Hire staff change this robot's battery between races, in a hurry. The pack slides in from the back and must go in only one way up. Design what receives it inside the torso.

Origin: middle of the torso base's top face; y to the back, z up.

- Pack: 78 wide, 78 long, 60 high, 0.68 kg, its front end at y = -19. A groove 4 wide and 2.5 deep runs along its top, 18.5 mm to the robot's left of the middle.
- Base: M3 threads at (±33, ±8).
- Front frame plate: inner face at y = -22; a window 68 wide and 44 high, centred at z = 37. Side webs: inner faces at x = ±45.5.
- Rear frame plate: a window 87 wide and 68 high, centred at z = 33.6.
- Back cover: a funnel ends at y = 31.5, with an opening 79.8 x 61.8 centred at z = 33.
- Load: 17 N in running; in a forward fall the pack is thrown against the front. A hatch holds it from behind.
- 100 a year.

A sleeve open to the back guides the pack on all sides. Its inside is 79.2 x 61.2 mm, which gives 0.6 mm beside the pack and 1.2 above it, but only 0.6 under the rib in its groove. That is enough for a quick change, as the pack slides in on the floor. The mouth is chamfered by 1 mm, so the pack doesn't catch where the funnel ends.

A rib 2.8 mm wide hangs from the roof and runs in the pack's groove. A pack turned over meets it and stops.

Walls are 2.5 mm. The front wall is only a frame round a window, and it stands 0.5 mm from the frame plate, so in a forward fall the metal round the plate's own window backs up its rim. That metal overlaps the pack's front by 5 mm at each side, 12.5 below and 3.5 above.

Four M3 screws hold the floor. Their heads lie 0.6 mm below it, which leaves room for an insulating disc between steel and pack. Four 8 mm holes in the roof let the driver reach them.

Rib, wells and sleeve in one piece would need a mould with a long core. At 100 a year, printing in PA12 is cheaper, and the nylon insulates.

The model, in CadQuery:

```python
"""Battery tray. A sleeve, open to the back, on the torso's base."""

import cadquery as cq

CLEARANCE = {2: 2.4, 2.5: 2.9, 3: 3.4, 4: 4.5, 5: 5.5}
SUNK_HEAD = 2.24  # ISO 10642 head, in diameters

ARM_WIDTH = 44
FRAME_T = 3
WALL = 2.5
CHEST_Y = 66
FRAME_Y = ARM_WIDTH / 2 + FRAME_T
WELL_D = 7
BATTERY, BATTERY_Y, TRAY_PLAY = (78, 78, 60), -19, 0.6  # 6S2P of 18650 cells
KEY_X, KEY = 18.5, (4, 2.5)  # a groove between two rows of cells takes a rib of the tray
TRAY_HEADS = WALL - 0.6
TRAY_SCREWS = [(x, y) for x in (-33, 33) for y in (-8, 8)]


def block(xs, ys, zs):
    size = [b - a for a, b in (xs, ys, zs)]
    return cq.Workplane("XY", origin=(xs[0], ys[0], zs[0])).box(*size, centered=False)


TRAY_W, TRAY_H = BATTERY[0] + 2 * (TRAY_PLAY + WALL), BATTERY[2] + 2 * (TRAY_PLAY + WALL)

inside = TRAY_W / 2 - WALL
mouth = cq.selectors.BoxSelector(
    (-inside - 1, FRAME_Y + 5, WALL - 1), (inside + 1, FRAME_Y + 7, TRAY_H - WALL + 1)
)
key_w, key_h = KEY[0] - 2 * TRAY_PLAY, KEY[1] + TRAY_PLAY

tray = (
    block((-TRAY_W / 2, TRAY_W / 2), (BATTERY_Y - WALL, FRAME_Y + 6), (0, TRAY_H))
    .cut(block((-inside, inside), (BATTERY_Y, CHEST_Y), (WALL, TRAY_H - WALL)))
    .faces(">Y")
    .edges(mouth)
    .chamfer(1)
    .cut(block((10 - inside, inside - 10), (BATTERY_Y - WALL, BATTERY_Y), (12, TRAY_H - 12)))
    .union(
        block(
            (KEY_X - key_w / 2, KEY_X + key_w / 2),
            (BATTERY_Y, FRAME_Y + 4),
            (TRAY_H - WALL - key_h, TRAY_H - WALL),
        )
    )
)
tray = (
    tray.copyWorkplane(cq.Workplane("XY", origin=(0, 0, TRAY_HEADS)))
    .pushPoints(TRAY_SCREWS)
    .cskHole(CLEARANCE[3], SUNK_HEAD * 3, 90)
    .pushPoints(TRAY_SCREWS)
    .circle((WELL_D + 1) / 2)
    .cutBlind(TRAY_H - TRAY_HEADS)
)

result = tray
```
